Hoses reach a picker's sliding arm through a cable chain, 20 x 30 mm in section, and this part holds the chain's fixed end on the carriage. Measure from the carriage's front face and its top edge. The carriage offers an upright face with two M4 threads, 10 and 26 mm back and 28 mm up. The chain's end bracket lies in a parallel plane just to the right, with two M3 inserts 47 and 59 mm back and 46 mm up; its first pivot is 55 mm up, and the links above it must turn freely. Chain and lines weigh about 0.3 kg and are pulled along at up to 1.5 m/s. The yearly need is 300.

Both neighbours present flat faces in parallel planes, so a flat plate between them is enough, with no bend to set. It is laser cut from 2.66 mm S235, tumbled to take off the burrs, and powder coated.

One end lies on the carriage's face and is 18 mm high. From there the outline widens to the rear, where it backs the chain's bracket over its full 30 mm width and down to the carriage's top. The load is small, but it shakes sideways at every stroke, and the wide plate keeps the overhang from the M4 screws stiff.

The top edge ends 2.5 mm below the chain's first pivot, so the plate backs the bracket's body and stays out of the way of the link above. Holes of 4.5 and 3.4 mm give the screws some play for lining up the chain. Corners are rounded at 4 and 6 mm, as hoses pass close by.

The part in FreeCAD (millimetres):

```python
"""Chain plate. y runs back from the carriage's front face, and z up from a level 63 mm below its top edge; the side at x = 0 lies on the carriage's upright face."""

import FreeCAD as App
import Part
from FreeCAD import Vector

STOUT = 2.66
CLEAR = {3: 3.4, 4: 4.5, 5: 5.5, 6: 6.6, 8: 9, 10: 11, 12: 13}
CARRIAGE_TOP = 63
CARRIAGE_PAD = 15
GUIDE_H = 24
POST_Y = (2, 39)
POST_H = 35
SHELF_T = 14
CHAIN_PLATE_SCREWS = (10, 26)
BEAM_D = 28
ARM_Y = CARRIAGE_PAD + GUIDE_H + BEAM_D / 2  # behind the carriage's face
CHAIN_W = 30
CHAIN_FROM = 118
PX = Vector(1, 0, 0)


def drilled(d, depth, y, z):
    return Part.makeCylinder(d / 2, depth, Vector(0, y, z), PX)


def outline(*corners, depth):
    """A plate through corners (y, z, radius), from x = 0 to depth."""
    points = [Vector(0, y, z) for y, z, radius in corners]
    solid = Part.Face(Part.makePolygon(points + points[:1])).extrude(PX * depth)
    for y, z, radius in corners:
        middle = Vector(depth / 2, y, z)
        edges = [e for e in solid.Edges if e.CenterOfMass.distanceToPoint(middle) < 0.001]
        solid = solid.makeFillet(radius, edges)
    return solid


CHAIN_SCREWS, CHAIN_HOLD = (-6, 6), 9  # across an end bracket, and behind its pin
SHELF_Z = CARRIAGE_TOP + POST_H


def make_chain_plate():
    top, back = CHAIN_FROM - 2.5, ARM_Y + CHAIN_W / 2
    plate = outline(
        (POST_Y[0], SHELF_Z - 14, 4),
        (back - CHAIN_W, CARRIAGE_TOP, 6),
        (back, CARRIAGE_TOP, 6),
        (back, top, 4),
        (back - CHAIN_W, top, 4),
        (POST_Y[0], SHELF_Z + 4, 4),
        depth=STOUT,
    )
    holes = [drilled(CLEAR[4], STOUT, y, SHELF_Z - SHELF_T / 2) for y in CHAIN_PLATE_SCREWS]
    holes += [drilled(CLEAR[3], STOUT, ARM_Y + y, CHAIN_FROM - CHAIN_HOLD) for y in CHAIN_SCREWS]
    return plate.cut(holes)


result = make_chain_plate()
Part.show(result)
```
